A folded sill runs along the front of a platform's deck, and goods are dragged over it. Upright supports beneath keep it from folding down. Design one support.

Datum: the deck's top surface and the front face of its edge tube.

- The sill is 4 mm sheet. Its top reaches 72 forward and its front lip hangs 58 down. The bend between them has an inside radius of 4.
- The edge tube runs from 4 to 124 below the datum. Its corners are rounded to 6, so its face is flat from 10 to 118.
- Worst load: 5 kN down on the sill's nose, right over one support.
- The two outermost supports also close the sill's ends.
- Nothing may hang below the lip at the front.
- 60 a year.

The support is a small bracket that carries the nose load back to the edge tube, so it should be deepest at the tube. I cut it flat from 6 mm S235.

Its top lies under the sill and its front against the lip, so it is 68 long. The front ends level with the lip at 58. From there the lower edge slopes to 95 below the deck at the tube, which gives a root 91 high. The top 6 of that lies over the tube's rounded corner, so I count on 85. With 5 kN at the nose, 72 mm out, the root sees 5,000 x 72 = 360 N m, and 360,000 / 7,225 = 50 MPa.

The upper front corner is rounded to 5 mm, 1 mm more than the sill's inside radius, so the plate seats on both flats and not on the bend. The flat shape closes the sill's open ends as well.

The model, in build123d:

```python
"""Sill rib."""

import math
from build123d import *

DECK_T = 4
SILL = (72, 58)
SILL_RIB = 95
SILL_RIB_T = 6


def outline(*corners):
    """A face through corners (x, y), or (x, y, radius) where one is rounded."""
    points, spans = [Vector(*c[:2]) for c in corners], []
    for k, corner in enumerate(corners):
        p = points[k]
        if len(corner) < 3:
            spans.append((p, None, p))
            continue
        a, b = (points[k - 1] - p).normalized(), (points[(k + 1) % len(points)] - p).normalized()
        half = math.acos(a.dot(b)) / 2
        leg, sag = corner[2] / math.tan(half), corner[2] / math.sin(half) - corner[2]
        spans.append((p + a * leg, p + (a + b).normalized() * sag, p + b * leg))
    edges = []
    for span, following in zip(spans, spans[1:] + spans[:1]):
        edges += [Edge.make_three_point_arc(*span)] if span[1] is not None else []
        edges += [Edge.make_line(span[2], following[0])] if (span[2] - following[0]).length > 1e-6 else []
    return Face(Wire(edges))


with BuildPart() as rib:
    with BuildSketch():
        add(outline((0, -SILL_RIB), (SILL[0] - DECK_T, -SILL[1]), (SILL[0] - DECK_T, -DECK_T, DECK_T + 1), (0, -DECK_T)))
    extrude(amount=SILL_RIB_T)

result = rib.part
```
